Four control units share one mounting plate in a robot's control cabinet. The plate goes onto four studs with M6 threads, on a rectangle 250 mm wide and 490 high, which hold it 12 mm off the wall; the cabinet is 346 mm wide inside. The units, as width × height, are a safety controller 110 × 100, an input and output module 140 × 90, a lift drive 160 × 100 and a router 110 × 70, 1.7 kg in all. Each has two 3 mm thick ears, 14 mm wide, with M4 screws at mid-height spaced 14 mm wider than its body, and terminals along its lower edge. The lift drive gives off heat, and units must be exchangeable from the front. Yearly quantity: 100.

With 1.7 kg to carry, strength hardly matters. What counts is threads that work from the front, and some help with the lift drive's heat. A 5 mm sheet of 5052 aluminium gives both: an M4 × 8 screw through a 3 mm ear finds 5 mm of thread, with no nuts behind, and the plate spreads the heat over its whole area.

It is 280 × 520 mm, 15 mm past the studs all round, and leaves 33 mm on each side of the cabinet for cables. Four 6.6 mm holes fit the studs.

The units stand in one column, because two side by side, with their ears, would take at least 276 of the 280 mm. From the top they are safety controller, module, drive and router, centred at 180, 55, -70 and -190 mm from the middle. That leaves 30 to 35 mm under each of the upper three for its terminals and wires.

The sheet is laser-cut and its eight M4 holes tapped. It stays flat and uncoated.

The model, in OpenSCAD:

```openscad
// Control backplate.

$fn = 96;

CLEAR_M6 = 6.6;
THREAD_M4 = 4;
BACKPLATE_T = 5;
EAR = 14;

plate_w = 280;
plate_h = 520;
plate_screws = [250, 490];
corner_r = 5;

// width, [x, y] of each unit
CONTROL_UNITS = [
    [110, [0, 180]],   // Safety controller
    [140, [0, 55]],    // Input output module
    [160, [0, -70]],   // Lift drive
    [110, [0, -190]],  // Wireless router
];

eps = 0.01;

// A rectangle about the origin, its corners rounded.
module window(w, h, radius) {
    offset(r = radius)
        square([w - 2 * radius, h - 2 * radius], center = true);
}

// A hole that runs down from the origin.
module plain(d, depth) {
    translate([0, 0, -depth - eps])
        cylinder(d = d, h = depth + 2 * eps);
}

module grid_of(size) {
    for (x = [-size[0] / 2, size[0] / 2], y = [-size[1] / 2, size[1] / 2])
        translate([x, y, 0])
            children();
}

module unit_screws(units) {
    for (unit = units, side = [-1, 1])
        translate([unit[1][0] + side * (unit[0] + EAR) / 2, unit[1][1], 0])
            children();
}

difference() {
    translate([0, 0, -BACKPLATE_T])
        linear_extrude(height = BACKPLATE_T)
            window(plate_w, plate_h, corner_r);

    grid_of(plate_screws)
        plain(CLEAR_M6, BACKPLATE_T);

    unit_screws(CONTROL_UNITS)
        plain(THREAD_M4, BACKPLATE_T);
}
```
